- Links the ejector's top collar to the bar that strips twelve pipette tips. It moves 4 mm down over the pipette's head, and must end that stroke.
- Heights are from the tip cones' ends; depths from the head's middle plane.
- Head: 17 mm thick, with a central notch 23.6 mm wide and its floor at 87.5 mm. A spring 17.4 mm across stands on that floor.
- Collar: 25.5 mm across, seated at 110 mm. Two hooks, 4.4 mm wide, reach 11.1 mm front and back and catch at 105.25 mm. A side tab is 6 mm wide and 4 mm deep.
- Bar: rim at 24 mm. Four windows, centred 4 mm left and right, have catch edges at 16.05 mm and lie 9.6 to 11.4 mm deep. Two tongues, 5 mm wide, rise to 26.5 mm, up to 11.9 mm deep.
- Loads: 60 N down. One tip left at an end, 49.5 mm off centre, holds with about 19 N and tilts the bar.
- Steam at 121 °C, ethanol; 10,000 a year.

The ejector must get past the head without widening it, so the spine is a fork with a leg in front and one behind.

- **Fork:** the legs clear the head by 0.2 mm at the top and more below. The crotch is at 91.5 mm and lands on the notch floor after 4 mm, which ends the stroke.
- **Body:** 22.6 × 27 mm, hollow for the spring. It blends into a 25.5 mm round under the collar. The mouth has an undercut for the collar's hooks and a notch for its tab.
- **Legs:** shallow channels, each with two ribs that end in hooks for the bar.
- **Hooks:** a tip stuck at one end tips the bar about the leg's edge, 11 mm out. The two far hooks then carry 19 × 38.5 / (2 × 15) = 24 N each, or 9 MPa over 2 × 1.3 mm, plus bending from the barb's offset. That asks for glass-filled PP. At 8 mm long, they still bend the 0.5 mm needed to snap in.

It is injection moulded, a leg in each half, with 0.5° of draft on the long core.

CAD program (CadQuery, mm):

```python
"""Ejector spine."""

from math import atan2, radians, tan
import cadquery as cq

DRAFT = 0.6
SLOPE = tan(radians(DRAFT))
EJECT = 4
HEAD_T = 17
NOTCH_Z = 87.5
BAR_TOP = 24
SPINE_W, SPINE_T, SPINE_R, BLEND_Z = 22.6, 27, 5, 103.5
FORK_Z = NOTCH_Z + EJECT
SPINE_BACK_R, LEDGE_Z, LEDGE_R, RIB_X, RIB_T, CATCH_Y, CATCH_Z = 8, 105.3, 10.6, 4, 2, 10.8, 16
COLLAR_Z = 110
COLLAR_D = 25.5
TAB_W = 6
TAB_H = 4


def across(*points, width=60, x=0):
    """Extrudes an outline of (y, z) to both sides of its plane."""
    return cq.Workplane("YZ", origin=(x, 0, 0)).polyline(points).close().extrude(width / 2, both=True)


def spine_section(wall_x=0, wall_y=0):
    x, y = SPINE_W / 2 - wall_x, SPINE_T / 2 - wall_y
    points = [(x, -y), (x + y * SLOPE, 0), (x, y), (-x, y), (-x - y * SLOPE, 0), (-x, -y)]
    return (
        cq.Sketch()
        .polygon(points + points[:1])
        .vertices("<Y")
        .fillet(SPINE_R - wall_x / 2)
        .reset()
        .vertices(">Y")
        .fillet(SPINE_BACK_R - wall_x / 2)
        .reset()
    )


def spine_room():
    """The hollow of the spine and the fork between its two ribbed legs, which straddle the head."""
    gap = HEAD_T / 2 + 0.2
    outline = (
        spine_section(1.9, 2.2)
        .rarray(2 * RIB_X, 2 * gap + 4, 2, 2)
        .rect(RIB_T + 1.6, 4, mode="s")
        .reset()
        .wires()
        .val()
    )
    foot = outline.offset2D(LEDGE_Z * tan(radians(0.5)), "intersection")[0]
    hollow = cq.Solid.makeLoft([outline.translate(cq.Vector(0, 0, LEDGE_Z)), foot])
    fork = across((-gap, FORK_Z), (gap, FORK_Z), (gap + 0.9, 0), (-gap - 0.9, 0), width=SPINE_W + 4)
    return cq.Workplane(obj=hollow).union(fork)


def spine_mouth():
    mouth = (
        cq.Workplane("XZ")
        .polyline([(0, LEDGE_Z), (LEDGE_R, LEDGE_Z), (LEDGE_R + 0.3, LEDGE_Z + 25), (0, LEDGE_Z + 25)])
        .close()
        .revolve(360, (0, 0, 0), (0, 1, 0))
    )
    # notch for the collar's tab
    notch = (
        cq.Workplane("XY", origin=(-COLLAR_D / 2, 0, COLLAR_Z - TAB_H - 0.15))
        .rect(10, TAB_W + 0.2)
        .extrude(20, taper=-DRAFT)
    )
    return mouth.union(notch)


round_z = COLLAR_Z - 2


def on_collar(x, y):
    """The point in the direction (x, y) on the lower rim of the round under the collar."""
    return cq.Vector(x, y, 0).normalized() * (COLLAR_D / 2) + cq.Vector(0, 0, round_z)


section = spine_section().wires().val()
corners = [on_collar(v.X, v.Y) for v in sorted(section.Vertices(), key=lambda v: atan2(v.Y, v.X))]
ring = cq.Wire.assembleEdges(
    [
        cq.Edge.makeThreePointArc(a, on_collar(a.x + b.x, a.y + b.y), b)
        for a, b in zip(corners, corners[1:] + corners[:1])
    ]
)

spine = (
    cq.Workplane("XY", origin=(0, 0, BAR_TOP))
    .placeSketch(spine_section())
    .extrude(BLEND_Z - BAR_TOP)
    .union(cq.Solid.makeLoft([section.translate(cq.Vector(0, 0, BLEND_Z)), ring]))
    .union(cq.Solid.extrudeLinear(ring, [], cq.Vector(0, 0, COLLAR_Z - round_z)))
)

for side in (1, -1):  # the ribs end in hooks that snap into the bar
    hook = [
        (-2, BAR_TOP + 1),
        (-2, CATCH_Z - 2.5),
        (-0.4, CATCH_Z - 2.5),
        (0.5, CATCH_Z - 0.5),
        (0.5, CATCH_Z),
        (-0.05, CATCH_Z),
        (-0.05, BAR_TOP + 1),
    ]
    for x in (RIB_X, -RIB_X):
        spine = spine.union(across(*[(side * (CATCH_Y + y), z) for y, z in hook], width=RIB_T, x=x))

result = spine.cut(spine_room()).cut(spine_mouth())
```
